- The part joins a light plastic hub, which turns, to two 608 bearings on a fixed axle.
- Datum: a plane 0.3 mm outside the hub's outer face, positive outward.
- Hub: bore 28.3 mm from -16 to -4, then a recess 34.6 mm across, open to the outer face. It pushes outward with 50 N.
- Bearings: 22 mm outside, 7 mm wide, starting at -27 and -2. Their outer rings turn under a radial load of about 40 N. They go in from outside, with a loose spacer ring, 21.8 mm outside, between their outer rings from -20 to -2.
- A screwed cap, M24 x 1, presses the outer bearing's ring at +5. Its thread needs the space from +9 to +14.5.
- A cover plate of 28.3 mm bore slides over the outer end, up to +16.
- A fixed sand cup, 30 mm inside, surrounds the inner end from -30 to -25 and must not be touched.
- Blown sand and salt. 10 a year.

Printed plastic cannot hold a bearing seat to hundredths, so the seats go in a turned aluminium sleeve. The outer rings turn under the load and would creep in a loose bore. One straight bore of 21.99 ± 0.01 mm takes both, and cut in one pass it keeps them in line. A 608 measures 21.991 to 22.000 mm outside, so the fit runs from 0.020 mm tight to 0.009 mm loose, and the bore alone does not surely grip. Both outer rings must therefore go in with bearing retaining compound, kept off the seals.

At the inner end a lip, 2 mm thick with a 19 mm opening, stops the first bearing at -27. The cap clamps the rest against it from the M24 x 1 thread. Between thread and seat the bore opens to 23 mm and tapers in, so that the bearings start square.

The outside is 28 mm, leaving 3 mm of wall round the bearings and 1 mm of air inside the sand cup. A flange, 34 by 4 mm, lies in the hub's recess. The hub pushes outward against it, so metal takes the 50 N and the bond in the bore only stops turning and slipping back.

Red anodising resists salt; the seat is masked to keep its size.

The part in CadQuery (millimetres):

```python
"""Bearing sleeve. One bore, 22 M7, for both 608 bearings; the dust cap presses them against the lip."""

import cadquery as cq

LEAD_IN = 0.5
HUB_HALF = 16
BEARING_D = 22
BEARING_W = 7
BEARING_SEAT = 21.99
BEARING_ZS = (-27, -2)
BEARINGS_END = BEARING_ZS[1] + BEARING_W
RING_BORE = 19
SLEEVE_D, SLEEVE_START = 28, -29
SLEEVE_FLANGE_D, SLEEVE_FLANGE_H = 34, 4
CAP_THREAD = 24
SLEEVE_RELIEF = BEARINGS_END + 1


def turned(*outline):
    """A body of revolution about Z from (diameter, z) corners."""
    return (
        cq.Workplane("XZ")
        .polyline([(d / 2, z) for d, z in outline])
        .close()
        .revolve(360, (0, 0), (0, 1))
    )


result = turned(
    (RING_BORE, SLEEVE_START), (SLEEVE_D - 2 * LEAD_IN, SLEEVE_START), (SLEEVE_D, SLEEVE_START + LEAD_IN),
    (SLEEVE_D, -SLEEVE_FLANGE_H), (SLEEVE_FLANGE_D, -SLEEVE_FLANGE_H), (SLEEVE_FLANGE_D, 0), (SLEEVE_D, 0),
    (SLEEVE_D, HUB_HALF - LEAD_IN), (SLEEVE_D - 2 * LEAD_IN, HUB_HALF),
    (CAP_THREAD, HUB_HALF), (CAP_THREAD, SLEEVE_RELIEF), (BEARING_D + 2 * LEAD_IN, SLEEVE_RELIEF), (BEARING_SEAT, SLEEVE_RELIEF - LEAD_IN),
    (BEARING_SEAT, BEARING_ZS[0]), (RING_BORE, BEARING_ZS[0]),
)
```
